- Two of these, one each side, hold a stack of ten steel plates that split and cool a breaker's arc.
- Datum: centre of the stack.
- Plates: 0.8 thick, 13.5 high, at 2.3 pitch, so the outer ones are centred at ±10.35. Each has a tab on either side, 4.08 high at mid-height, standing out by 0.8.
- The plates must keep their spacing and stay in place while the stack is carried to the case, without glue.
- The stack drops into a plastic pocket 23.9 long and 13.6 high.
- Must insulate between plates with about 25 V from one to the next, and stand brief arcs on its inner face.
- 4,000,000 a year.

The sheet has to insulate, survive a flash and grip the plates. Vulcanised fibre does all three: it chars slowly, gives off gas that helps to cool the arc, and is tough enough for a press fit.

It is 0.8 mm thick, so the plates' tabs end flush with its outer face and nothing catches in the pocket.

Ten slots, 0.8 x 4.0 mm, take the tabs. The tabs are 0.08 mm higher than the slots, and that squeeze holds the stack together. The webs between slots are 2.3 − 0.8 = 1.5 mm, and 1.15 mm remains at each end, wide enough to cut without tearing.

The outline, 23.8 x 13.5 mm, leaves 0.05 mm a side in the pocket. The corners are rounded by 0.5 mm.

Outline and slots are cut in one stroke, so their spacing comes from the die. The sheet is symmetrical and serves either side.

The part in OpenSCAD (millimetres):

```openscad
// Chute cheek, drawn flat about its own centre, which lies 7 mm to one side of the stack's centre. X runs along the stack, Y up.

$fn = 96;

ARC_COUNT = 10;
ARC_PITCH = 2.3;
ARC_T = 0.8;
ARC_L = 13.5;
ARC_TAB = 4;
FIBRE_T = 0.8;
FIBRE_L = 23.8;
CORNER_R = 0.5;
ARC_XS = [for (i = [0 : ARC_COUNT - 1]) (i - (ARC_COUNT - 1) / 2) * ARC_PITCH];

module cheek() {
    linear_extrude(height = FIBRE_T, center = true)
        difference() {
            offset(r = CORNER_R)
                square([FIBRE_L - 2 * CORNER_R, ARC_L - 2 * CORNER_R], center = true);
            for (x = ARC_XS)
                translate([x, 0])
                    square([ARC_T, ARC_TAB], center = true);
        }
}

cheek();
```
